- A glass-fibre box beam lies level on a seabed vehicle. A foam block above it is held by one long M10 screw per beam. This part gives the screw its hold inside the beam.
- Beam: 50 square outside, bore 40 square with 1 mm corners, wall 5. Only the upper wall is drilled, 11 mm. Below the beam runs a track, so nothing may come out underneath.
- Place: 625.5 from the beam's rear end. It can only be put in from there, and must then stay put. Eight other plugs, for through bolts, sit in the same bore at their own places and let water and air past: four ahead of this one, which go in before it, and four behind.
- Screw: its tip ends 32.5 below the beam's top face.
- Load: a 16 kg block at 2 g. Its middle lies 115 from one screw and 205 from the other, so the nearer one takes 64% of it, about 200 N, plus the screw's tension.
- Depth to 6000 m. The beam must fill with sea water past this part, and its air must get out.
- Needed: two a year.

The beam's own kind of material, glass-fibre phenolic laminate, bonds well to it and moves with it in cold and pressure. Planed strip of 39.6 square leaves 0.4 in the bore for epoxy, and 2 mm corners clear those of the bore. It is sawn to 50 long.

An M10 thread runs straight through the middle. With the plug on the bore's floor, the screw engages about 27 mm, more than two and a half diameters, so laminate is enough and no metal insert is needed. Its tip stays inside the beam.

Solid plugs would shut the beam into rooms that the sea crushes. Two 7 mm holes therefore run lengthwise, 12.5 off centre each way, on one diagonal: one low, where water enters, and one high, where air leaves. They pass the thread with 4 mm of material between.

The part in CadQuery (millimetres):

```python
"""Threaded core, drawn about its own middle: Z runs along the beam, and Y is up, toward the screw's head."""

import cadquery as cq

CORE_PLAY = 0.2
BEAM = 50
BEAM_WALL = 5
CORE_L = 50
FLOOD_D, FLOOD_AT = 7, 12.5  # the lengthwise holes: diameter, and distance off the middle each way


def pair(x, y):
    return [(x, y), (-x, -y)]


CORE = BEAM - 2 * BEAM_WALL - 2 * CORE_PLAY

hole = 10
flooded = True

# A plug of the beam's own material takes one bolt's clamp load inside it
core = (
    cq.Workplane("XY")
    .box(CORE, CORE, CORE_L)
    .edges("|Z")
    .fillet(2)
    .faces(">Y")
    .workplane(origin=(0, 0, 0))
    .hole(hole)
)
if flooded:  # the sea fills the rooms between the plugs by the low hole, and their air leaves by the high one
    core = (
        core.faces(">Z")
        .workplane(origin=(0, 0, 0))
        .pushPoints(pair(FLOOD_AT, FLOOD_AT))
        .hole(FLOOD_D)
    )

result = core
```
